The mast of a mobile wrapping machine stands on this part, which joins it to the deck.

Datum: the mast's centre on the deck; x to the rear, y to the right, in mm.

- Mast: steel box section, 260 square, corners bevelled by 25, wall 3, open in front over the middle 150.
- Deck: M12 threads at (-148, ±90) and (107, ±152). Washers are 24 across.
- A rubber buffer for the lift stands inside the mast at (72, -20), on an M8 stud.
- Room: up to x = 135 at the rear and y = -174 on the left.
- Load: 1,050 N m tilting the mast to the rear, in a hard stop while backing with the lift at the top.
- The mast must come off the deck for repair.

300 are needed a year, for indoor use.

The bolts stand outside the mast's walls, where a wrench reaches them, so the foot has to carry their pull across that gap. Tilting about its rear edge, the foot pulls each front bolt with 1,050 / 0.281 / 2 = 1.9 kN. The bolt sits 18 mm in front of the wall, which makes 34 N m. In 12 mm plate, over a strip 50 mm wide, that is about 30 MPa.

The 12 mm also gives the buffer's M8 stud a full thread without a nut below, where the deck is.

It is S235, because the mast is welded to it, and laser-cut with all holes in one setting. The outline measures 305 × 340 mm and ends at x = 133 and y = ±170, inside the room given. The front corners are cut off obliquely, since nothing is bolted there. The 13.5 mm holes leave some play for placing the welded mast on its threads.

CAD program (OpenSCAD, mm):

```openscad
// Mast foot. The origin lies on the deck, 22 mm behind the mast's centre.

$fn = 96;

CLEAR_12 = 13.5;  // clearance hole, ISO 273
SIDES = [-1, 1];  // left, right
MAST_X = -22;
MAST_W = 260;
MAST_BACK = MAST_X + MAST_W / 2;
FOOT_T = 12;
MAST_BOLTS = [for (p = [[-170, 90], [85, 152]], s = SIDES) [p[0], s * p[1]]];
BUFFER_AT = [50, -20];

// A face within these corners, each rounded by r.
module outline(corners, r) {
    offset(r = r) offset(delta = -r) polygon(corners);
}

module holes(points, d) {
    for (p = points) translate(p) circle(d = d);
}

linear_extrude(FOOT_T)
    difference() {
        outline([
            [-194, -120],
            [-140, -170],
            [MAST_BACK + 3, -170],
            [MAST_BACK + 3, 170],
            [-140, 170],
            [-194, 120]
        ], r = 10);
        holes(MAST_BOLTS, CLEAR_12);
        holes([BUFFER_AT], 8);
    }
```
